The lifting belt of a carton carrier, 75 mm wide with teeth at 5 mm pitch, is held once on a fixed column and once on the moving carriage, and at both places this pad lies between the belt's smooth back and a flat mounting face 15 mm away. A bought toothed plate, 107 mm wide, presses the belt onto it with four M5 screws spaced 91 mm across the belt and 20 mm along it, which run on into the mounting face. On the carriage, two M6 screws 60 mm apart also run through the pad along the belt, halfway between its faces, and draw the belt's other end toward it; the belt pulls with 400 N, or 1.95 kN if the lift stalls, and 300 pads a year are wanted.

The belt must run straight into its clamp, so the pad is exactly as thick as the gap, 15 mm. That makes it a length of flat bar, sawn and drilled, with nothing to mill. In 6061 it adds little to the moving carriage.

Along the belt it measures 40 mm, which is eight teeth. At the stall that comes to 1,950 / 8 = 244 N a tooth. The length of 107 mm matches the toothed plate, whose lands bear on the pad beside the belt.

The M5 screws pass through 5.5 mm holes. The two tension screws have 6.6 mm holes through the pad's middle, with 4.2 mm of metal on either side. On the column these stay empty, which costs less than keeping a second part. The clamping faces are masked before painting, since paint under a clamp settles and loosens it.

CAD program (CadQuery, mm):

```python
"""Clamp pad."""

import cadquery as cq

CLEAR = {3: 3.4, 4: 4.5, 5: 5.5, 6: 6.6, 8: 9, 10: 11}
PAD = (107, 40, 15)
CLAMP_BOLTS = (91, 20)
TENSION_X = 30

result = (
    cq.Workplane("XY")
    .box(*PAD, centered=(True, True, False))
    .faces(">Z")
    .workplane(centerOption="CenterOfBoundBox")
    .rarray(*CLAMP_BOLTS, 2, 2)
    .hole(CLEAR[5])
    .faces("<Y")
    .workplane(centerOption="CenterOfBoundBox")
    .pushPoints([(-TENSION_X, 0), (TENSION_X, 0)])
    .hole(CLEAR[6])
)
```
